This is the body of a spinning-disc sprayer that hangs under a drone's arm on a 32 mm tube. Heights are from the top face of the metal base that closes it below, on the disc's axis.

- Base: three 3.5 mm tapping screws from below, 38 mm from the axis, at 60°, 180° and 300°.
- Motor: 36 mm across, 50 mm high with its plug, on the axis.
- Hanging tube: ends at 100 mm. A 5 mm cross pin, 40 mm long, passes it at 114 mm, 6 mm to the 180° side, clear of the cable.
- Ear clamp: 38 mm across and 7 mm wide, round the neck at 127 mm, to grip the tube.
- Spray valve: on the 0° side, seat 37.5 mm out at 58 mm high, facing 1.5° upward. Its 12 mm stem screws into an elbow inside, 16 mm across, which drops to a pipe 26 mm out. A 3 mm lead enters 14 mm above the stem.

The motor's torque is 0.16 N m, and 0.3 N m at its peak. Chemicals wet all of it. 3,000 a year.

The loads are small; the task is to enclose motor, elbow and tube end in one shell that comes off straight cores. Glass-filled nylon, injection moulded, gives a stiff wall of about 2.5 mm. The round body is 66 mm across at the base and steps in at 50 mm, with nine outside ribs above. It is open at both ends: one core from below forms the body's inside, and one from above the neck's.

On the valve side a square channel, 25 mm wide inside, makes room for the elbow and gives the valve a flat face. Holes for stem, lead and cross pin lie across the mould's pull. They are drilled afterwards, which saves slides.

The neck takes the tube from 100 to 132 mm, against a shoulder. Its bore is 32.3 mm there and widens slightly upward, and the pin carries the hanging weight. The neck's top, 38 mm across, seats the clamp. The bore has 0.9 mm of play under the clamp; a closed ring would have to shrink by 2.5%, and is too stiff for that, so the clamp wouldn't grip the tube. Four slits therefore part the neck from its top down to 108 mm, at 45°, 135°, 225° and 315°, and leave 2.8 mm of wall beside the pin's hole. The clamp bends each quarter inward by 0.45 mm, 19 mm above the slits' foot. With the quarter's inner corners 4.3 mm from its neutral line, that strains the nylon by 3 x 0.45 x 4.3 / 19² = 1.6%, about half of what breaks it. It takes about 300 N in the clamp's band, and such a clamp closes with well over 1,000 N. The slits are 2 mm wide at the foot and 2.5 mm at the top, lie along the mould's pull and need no slides. Three short bosses outside the wall hold 13 mm deep pilots for the base's screws.

The model, in CadQuery:

```python
"""Atomizer housing."""

import math
import cadquery as cq

STALK_D, STALK_TOP, STALK_LENGTH, ATOMIZER_TOP, ATOMIZER_BASE = 32, -104, 146, -218, -350
ROOT_HOSE_D = 38
STALK_PIN_D = 5
STALK_PIN_X = -6
STALK_PIN_Z = -236
VALVE_LEAD = 14
ATOMIZER_SCREW_R = 38
VALVE_Z = -292


def sin(degrees):
    return math.sin(math.radians(degrees))


def cos(degrees):
    return math.cos(math.radians(degrees))


def tan(degrees):
    return math.tan(math.radians(degrees))


def turned(profile):
    """Revolves a profile of (radius, z) about Z."""
    return cq.Workplane("XZ").polyline(profile).close().revolve(360, (0, 0, 0), (0, 1, 0))


def stalk_pin_hole(z):
    """The pin passes beside the cable."""
    return cq.Workplane("XZ", origin=(STALK_PIN_X, 20, z)).circle(STALK_PIN_D / 2).extrude(41)


ATOMIZER_SCREWS = [(ATOMIZER_SCREW_R * cos(a), ATOMIZER_SCREW_R * sin(a)) for a in (60, 180, 300)]
ATOMIZER_HEIGHT, ATOMIZER_SEAT = ATOMIZER_TOP - ATOMIZER_BASE, STALK_TOP - STALK_LENGTH - ATOMIZER_BASE
ATOMIZER_STEP, NECK_SLIT_FOOT = 50, 108
VALVE_FACE = cq.Plane(origin=(39, 0, 0), xDir=(0, 1, 0), normal=(cos(1.5), 0, sin(1.5)))


def atomizer_moulding():
    """Stands on z = 0, the base."""
    r = STALK_D / 2
    housing = turned([(0, 0), (33, 0), (32.2, ATOMIZER_STEP), (31, ATOMIZER_STEP), (30.2, 84), (20, ATOMIZER_SEAT + 4),
                      (ROOT_HOSE_D / 2, ATOMIZER_HEIGHT - 9), (ROOT_HOSE_D / 2 - 0.1, ATOMIZER_HEIGHT), (0, ATOMIZER_HEIGHT)])

    # ribs
    ribs = (
        cq.Workplane("XY", origin=(0, 0, ATOMIZER_STEP))
        .polarArray(30.6, 60, 240, 9)
        .rect(3, 2.4)
        .extrude(33, taper=0.6)
    )
    housing = housing.union(ribs)

    # the channel for the elbow and the pipe; its face carries the valve
    channel = (
        cq.Workplane("XY", origin=(24, 0, 0))
        .placeSketch(cq.Sketch().rect(30, 30).vertices().fillet(6))
        .extrude(78, taper=1.5)
    )
    housing = housing.union(channel)

    lugs = (
        cq.Workplane("XY")
        .polarArray(ATOMIZER_SCREW_R - 4, 60, 360, 3)
        .slot2D(16, 8)
        .extrude(16, taper=1.5)
    )
    housing = housing.union(lugs)

    channel_bore = (
        cq.Workplane("XY", origin=(24, 0, 0))
        .placeSketch(cq.Sketch().rect(25, 25).vertices().fillet(3.5))
        .extrude(75.5, taper=1.5)
    )
    housing = housing.cut(channel_bore)
    housing = housing.cut(
        turned([(0, 0), (30.5, 0), (29.7, ATOMIZER_STEP - 4), (28.5, ATOMIZER_STEP - 1), (27.7, 83), (20.5, ATOMIZER_SEAT - 3),
                (r - 3, ATOMIZER_SEAT - 3), (r - 3, ATOMIZER_SEAT), (r + 0.17, ATOMIZER_SEAT), (r + 0.5, ATOMIZER_HEIGHT), (0, ATOMIZER_HEIGHT)])
    )

    # slits, so that the clamp can close the neck on the tube
    slit_top = ATOMIZER_HEIGHT + 1
    half_width = 1 + (slit_top - NECK_SLIT_FOOT) * tan(0.6)
    slit = (
        cq.Workplane("XZ")
        .polyline([(-1, NECK_SLIT_FOOT), (1, NECK_SLIT_FOOT), (half_width, slit_top), (-half_width, slit_top)])
        .close()
        .extrude(ROOT_HOSE_D / 2 + 3, both=True)
    )
    for a in (45, 135):
        housing = housing.cut(slit.rotate((0, 0, 0), (0, 0, 1), a))

    screw_holes = cq.Workplane("XY").pushPoints(ATOMIZER_SCREWS).circle(2.8 / 2).extrude(13, taper=0.5)
    return housing.cut(screw_holes)


valve_holes = (
    cq.Workplane(VALVE_FACE)
    .workplane(offset=1)
    .moveTo(0, VALVE_Z - ATOMIZER_BASE)
    .circle(12 / 2)
    .moveTo(0, VALVE_Z - ATOMIZER_BASE + VALVE_LEAD)
    .circle(4 / 2)
    .extrude(-5)
)

result = atomizer_moulding().cut(stalk_pin_hole(STALK_PIN_Z - ATOMIZER_BASE)).cut(valve_holes)
```
